- Job: hold a satellite receiver and compass level on top of a drone's leaning mast.
- Datum: centre of the receiver's flat underside; x outward from the aircraft, z up, mm.
- Receiver: 58 mm across, 32 g, with two M3 threads, 5 mm deep, at (0, ±11). M3 × 10 screws are to be used. Its lead, 2.5 mm thick, leaves the underside at (-17, 8).
- Mast: tube 7 mm outside. Its upper end is centred at x = -4.0, z = -9.2, and it leans 27° from upright, with its top outward. A 2 mm cross hole runs along y, 9 mm below the end.
- The compass must keep its heading, and nothing near it may be magnetic.
- Rain, sun and motor vibration.
- Quantity: 100 each year.

A level seat on a leaning tube means two directions in one small part. Printing in PA12 makes that as easily as a square block, and nylon is not magnetic.

The seat is a plate 30 × 30 × 8 mm under the receiver. It is shifted 5 mm outward from the receiver's centre, which leaves almost 6 mm between its edge and the lead. The screw heads sink 2 mm into it from below. That leaves 6 mm of plate, so a 10 mm screw enters the receiver's 5 mm thread by 4 mm and can't bottom.

A round socket, 10.5 mm outside, runs 18 mm down the mast. Its 7.3 mm bore leaves 0.15 mm all round for epoxy. A 2.2 mm cross hole lines up with the one in the tube, so a 2 mm pin fixes the compass's heading while the glue sets and afterwards.

CAD program (FreeCAD, mm):

```python
"""Mast head, drawn in the aircraft's frame: the centre of the receiver's underside is at (197, 56, 536), with x outward and z up."""

import FreeCAD as App
import Part
from FreeCAD import Vector

CLEAR = {2.5: 2.9, 3: 3.4, 4: 4.5}
LEAD_IN = 0.4
MAST_FOOT = (143.5, 433)
MAST_ANGLE = 27
MAST_D = 7
MAST_L = 108
MAST_SUNK = 2
MAST_AT = (1.5, 56)  # across the lean, y
MAST_PIN_D = 2
MAST_PINS = (5.5, 99)
GNSS_X = 197
GNSS_Z = 536
MAST_HEAD, MAST_HEAD_X, MAST_SOCKET_D, MAST_SOCKET_L = (30, 30, 8), 202, 10.5, 18
GNSS_PITCH = 22
GNSS_SINK = 2
GNSS_SCREWS = [(GNSS_X, MAST_AT[1] + s * GNSS_PITCH / 2) for s in (-1, 1)]


def bore(d, depth, at):
    return Part.makeCylinder(d / 2, depth, at)


def seat(d, depth, at):
    """A bore with a lead-in."""
    lead_in = Part.makeCone(d / 2 + LEAD_IN, d / 2, LEAD_IN, at)
    return lead_in.fuse(bore(d, depth - LEAD_IN, at + Vector(0, 0, LEAD_IN)))


MAST_LEAN = App.Placement(Vector(MAST_FOOT[0], 0, MAST_FOOT[1]), App.Rotation(Vector(0, 1, 0), MAST_ANGLE))

top = MAST_LEAN * App.Placement(Vector(*MAST_AT, MAST_L - MAST_SUNK), App.Rotation())
lean = top.toMatrix()

head = Part.makeBox(
    *MAST_HEAD,
    Vector(MAST_HEAD_X - MAST_HEAD[0] / 2, MAST_AT[1] - MAST_HEAD[1] / 2, GNSS_Z - MAST_HEAD[2]),
)
head = head.makeFillet(4, [e for e in head.Edges if e.BoundBox.ZLength > MAST_HEAD[2] / 2])

socket = Part.makeCylinder(MAST_SOCKET_D / 2, MAST_SOCKET_L + 6, Vector(0, 0, -MAST_SOCKET_L))
part = head.fuse(socket.transformed(lean)).removeSplitter()

mast = seat(MAST_D + 0.3, MAST_SOCKET_L, Vector(0, 0, -MAST_SOCKET_L))
part = part.cut(mast.transformed(lean))

pin = Part.makeCylinder(
    MAST_PIN_D / 2 + 0.1,
    2 * MAST_SOCKET_D,
    Vector(0, -MAST_SOCKET_D, MAST_PINS[1] - MAST_L),
    Vector(0, 1, 0),
)
part = part.cut(pin.transformed(lean))

for x, y in GNSS_SCREWS:
    at = Vector(x, y, GNSS_Z - MAST_HEAD[2])
    part = part.cut(bore(CLEAR[3], MAST_HEAD[2], at))
    part = part.cut(bore(6.2, GNSS_SINK, at))

result = part.removeSplitter()
Part.show(result)
```
